Under the nose of a racing quadcopter, this part guards the camera from below and ties the nose to the bolts of the two front arms.

Requirements, in mm from the centre of the body, y aft, heights from the flat floor it bolts up against:
- M3 screws into the nose at (±18.5, −88) and (±18.5, −121).
- M8 bolts at (±102.9, −125.6), whose ends stand 14 below the floor. Each takes a washer 16 across and 1.6 thick, and a nut 6.8 high and 13 across flats, tightened to 5 N m with a socket.
- The craft stands on these bolt ends, so at least 3 must project below each nut.
- The camera, 28 wide, tilts about a cross axis at y = −104.5, 13 above the plate. Its lower corners swing at a radius of 15, in a notch in the floor that is 30 wide and open to the front from y = −94. Its lens reaches 34.5 ahead of the axis when level.
- It meets the ground in hard landings.
- One per craft, 250 a year.

A flat part bolted against a flat floor suits routed sheet, and phenolic laminate 4 mm thick keeps it light. One piece makes the chin and both struts, so the nose screws and the arm bolts hold it without brackets.

The nuts settle the one feature that isn't a through cut. Under a full 4 mm, washer and nut would leave 14 − 4 − 1.6 − 6.8 = 1.6 mm of bolt. A pocket 2 mm deep under each strut end raises that to 3.6 mm, and the craft stands on the bolts. The pocket is 19 mm across, which takes the 16 mm washer and a socket, and leaves 2 mm of laminate to be clamped.

The camera's corners swing about 2 mm lower than the plate's upper face, so a window 30 x 26 mm lies under it, 1 mm clear on each side. The chin runs on to y = −141, ahead of the window and 2 mm past the lens at its farthest.

CAD program (FreeCAD, mm):

```python
"""Camera plate. The chin under the camera, with a strut to the outer bolt of each front arm.
z = 0 is its underside; the floor that it bolts up against lies at z = 4."""

from math import cos, radians, sin
import FreeCAD as App
import Part
from FreeCAD import Vector

CAMERA_PLATE_T = 4
ARM_ANGLE = 40.5  # from the cross axis
ARM_X, ARM_Y = 56.5, 86  # the inner bolt; sizes along an arm count from it
BOLT_PITCH = 61
BOLT_HOLE = 8.2
M3_HOLE = 3.4
CORNER_R = 1.6  # every sharp corner of a routed plate
LOBE = [(2, 22), (12, 14.5), (63, 14.5), (75, 7.5)]  # along the arm, half width
CHIN = [(25, -117), (22, -130), (14.5, -141)]
CHIN_BACK = [(24, -82), (26, -106)]
NUT_POCKET_D, NUT_POCKET_H = 19, 2  # room for an M8 nut, its washer and its socket under each strut
CAMERA_WINDOW = (30, 26, -107)  # wide, long, middle
NOSE_X, NOSE_Y, NOSE_PITCH = 18.5, -104.5, 33
NOSE_POSTS = [(s * NOSE_X, NOSE_Y + k * NOSE_PITCH / 2) for s in (1, -1) for k in (1, -1)]


def on_arm(along, across=0.0, sx=1, sy=1):
    """A place in plan, along an arm from its inner bolt and across it toward y = 0."""
    a = radians(ARM_ANGLE)
    return sx * (ARM_X + along * cos(a) + across * sin(a)), sy * (ARM_Y + along * sin(a) - across * cos(a))


def both_sides(half):
    """An outline from its +x half."""
    return half + [(-x, y) for x, y in reversed(half)]


STRUT_BOLTS = [on_arm(BOLT_PITCH, 0, sx, -1) for sx in (1, -1)]

(neck, half), (end, tip) = LOBE[-2:]
pad = [(BOLT_PITCH - 24, -half + 2), (BOLT_PITCH - 8, half), (neck, half), (end, tip), (end, -tip), (neck + 2, -half - 1)]
wide, long, middle = CAMERA_WINDOW

outline = both_sides(CHIN_BACK + [on_arm(u, w, 1, -1) for u, w in pad] + CHIN)
points = [Vector(x, y, 0) for x, y in outline]
plate = Part.Face(Part.makePolygon(points + points[:1])).extrude(Vector(0, 0, CAMERA_PLATE_T))
plate = plate.cut(Part.makeBox(wide, long, CAMERA_PLATE_T, Vector(-wide / 2, middle - long / 2, 0)))

# the upright edges, of the outline and of the window
corners = [e for e in plate.Edges if e.BoundBox.ZLength > CAMERA_PLATE_T / 2]
plate = plate.makeFillet(CORNER_R, corners)

for x, y in STRUT_BOLTS:
    plate = plate.cut(Part.makeCylinder(BOLT_HOLE / 2, CAMERA_PLATE_T, Vector(x, y, 0)))
    plate = plate.cut(Part.makeCylinder(NUT_POCKET_D / 2, NUT_POCKET_H, Vector(x, y, 0)))
for x, y in NOSE_POSTS:
    plate = plate.cut(Part.makeCylinder(M3_HOLE / 2, CAMERA_PLATE_T, Vector(x, y, 0)))

result = plate
Part.show(result)
```
